- Stands on a small vehicle's base and carries its plate lift. 150 a year, in dew.
- Datum: the lift rail's centreline and the base's top.
- Base: 4.5 mm holes, 6 and 29 mm behind, 4 mm left of the rail's seat.
- Rail: on the right face, heights 21 to 71 mm; M3 screws at 26, 46 and 66.
- Lift drive: same face, two M3 screws from the left, 18 and 30 mm behind, height 38.3. Between them its loose nut leans on this face, up to 68.
- Stop: 4 mm dowel, 7.5 mm behind, height 28.
- Sensor: M3, 16 mm behind, height 15.
- Camera and lamp board: on a front edge 14 mm ahead; M3 at heights 59 and 89, 38 and 49.
- Obstacles: a wheel block from 2.5 mm ahead, up to height 14.5; the main board from 36 mm behind, at heights 40 to 41.6; the deck at 95.5.
- Load: 1 kg, 118.5 mm ahead, 16 mm to the right of the rail's seat.

One flat plate can seat rail, drive, nut, stop and sensor on the same face, so they are true to each other. It is milled from 6061, 8 mm thick.

The thickness comes from the threads in its edges: an M4 in the foot leaves 2 mm on each side. The foot runs from the rail's line to 35 mm behind it. With 1 kg at full reach the plate tips about the foot's front end, and the rear screw holds 9.8 N x 118.5/29 = 40 N. The load also lies 16 mm to the right of the foot, which adds 9.8 N x 16/4 = 39 N, shared by both screws.

Below 16 mm the front is cut away to pass the wheel block. The main plate ends at 71 mm, level with the rail's top. Only a mast 12 mm wide goes on to 93 mm, for the camera's upper screw, and stays 2.5 mm under the deck.

The dowel's hole is 3.97 mm, a press fit. The drive's holes are 3.4 mm, clear for screws from the left. Inside corners have a 4.5 mm radius, which an 8 mm cutter can follow.

CAD program (FreeCAD, mm):

```python
"""Upright, lying flat: x runs to the rear, with the rail's centreline at -52; y is the height above the floor, with the base's top at 12; the right face, the rail's seat, is at z = 0."""

import math

import FreeCAD as App
import Part
from FreeCAD import Vector

M3 = 3
M3_CLEAR = 3.4
M4 = 4
HOLE_DEPTH = 10
SHEET = 1.5
PRESS = 0.03
WHEEL_R = 20
AXLE_SEAT = 8
BASE_TOP = WHEEL_R - AXLE_SEAT
RAIL_PITCH = 20
INNER_R = 4.5
LIFT_X = -52
LIFT_Z = 58
LIFT_RAIL_ZS = [LIFT_Z + k * RAIL_PITCH for k in (-1, 0, 1)]
STOP_X = -44.5
STOP_Z = 40
STOP_D = 4
UPRIGHT_T, UPRIGHT_FRONT, UPRIGHT_TOE, UPRIGHT_BACK, MAST_BACK = 8, -66, -52, -17, -54
UPRIGHT_KNEE, UPRIGHT_SHOULDER, UPRIGHT_TOP, UPRIGHT_SCREWS = 28, 83, 105, (-46, -23)
SCREW_X = -28
BLOCK_Z = 45
BLOCK_GAP = 7.5
BLOCK_PITCH = 12
BLOCK_HOLE_Z = SHEET + BLOCK_GAP / 2
CAMERA_PITCH = 30
CAMERA_Z = 86
LIFT_SENSOR_AT = (-36, 27)
LIGHT_HOLES = (50, 61)
MAST_HOLES = [*LIGHT_HOLES, CAMERA_Z - CAMERA_PITCH / 2, CAMERA_Z + CAMERA_PITCH / 2]


def rounded(corners):
    """A face through corners (x, y) or (x, y, radius)."""
    points = [Vector(c[0], c[1], 0) for c in corners]
    edges = []
    bends = []
    for i, c in enumerate(corners):
        p = points[i]
        if len(c) == 2:
            bends.append((p, p, None))
            continue
        r = c[2]
        to_last = (points[i - 1] - p).normalize()
        to_next = (points[(i + 1) % len(points)] - p).normalize()
        half = to_last.getAngle(to_next) / 2
        inward = (to_last + to_next).normalize()
        start = p + to_last * (r / math.tan(half))
        end = p + to_next * (r / math.tan(half))
        middle = p + inward * (r / math.sin(half) - r)
        bends.append((start, end, Part.Arc(start, middle, end).toShape()))
    for i, (start, end, arc) in enumerate(bends):
        edges.append(Part.LineSegment(bends[i - 1][1], start).toShape())
        if arc:
            edges.append(arc)
    return Part.Face(Part.Wire(edges))


def pane(corners, thickness):
    return rounded(corners).extrude(Vector(0, 0, thickness))


UPRIGHT = [(UPRIGHT_TOE, BASE_TOP), (UPRIGHT_BACK, BASE_TOP), (UPRIGHT_BACK, UPRIGHT_SHOULDER, 2), (MAST_BACK, UPRIGHT_SHOULDER, INNER_R), (MAST_BACK, UPRIGHT_TOP, 2),
           (UPRIGHT_FRONT, UPRIGHT_TOP), (UPRIGHT_FRONT, UPRIGHT_KNEE, 2), (UPRIGHT_TOE, UPRIGHT_KNEE, INNER_R)]
UPRIGHT_TAPPED = [*[(LIFT_X, z) for z in LIFT_RAIL_ZS], LIFT_SENSOR_AT]
BLOCK_HOLES = [(SCREW_X + i * BLOCK_PITCH / 2, BLOCK_Z + BLOCK_HOLE_Z) for i in (-1, 1)]

holes = []
for places, d in ((UPRIGHT_TAPPED, M3), (BLOCK_HOLES, M3_CLEAR), ([(STOP_X, STOP_Z)], STOP_D - PRESS)):
    for x, y in places:
        holes.append(Part.makeCylinder(d / 2, UPRIGHT_T + 2, Vector(x, y, -1)))
for x in UPRIGHT_SCREWS:
    holes.append(Part.makeCylinder(M4 / 2, HOLE_DEPTH, Vector(x, BASE_TOP, UPRIGHT_T / 2), Vector(0, 1, 0)))
for z in MAST_HOLES:
    holes.append(Part.makeCylinder(M3 / 2, HOLE_DEPTH, Vector(UPRIGHT_FRONT, z, UPRIGHT_T / 2), Vector(1, 0, 0)))

result = pane(UPRIGHT, UPRIGHT_T).cut(holes)
Part.show(result)
```
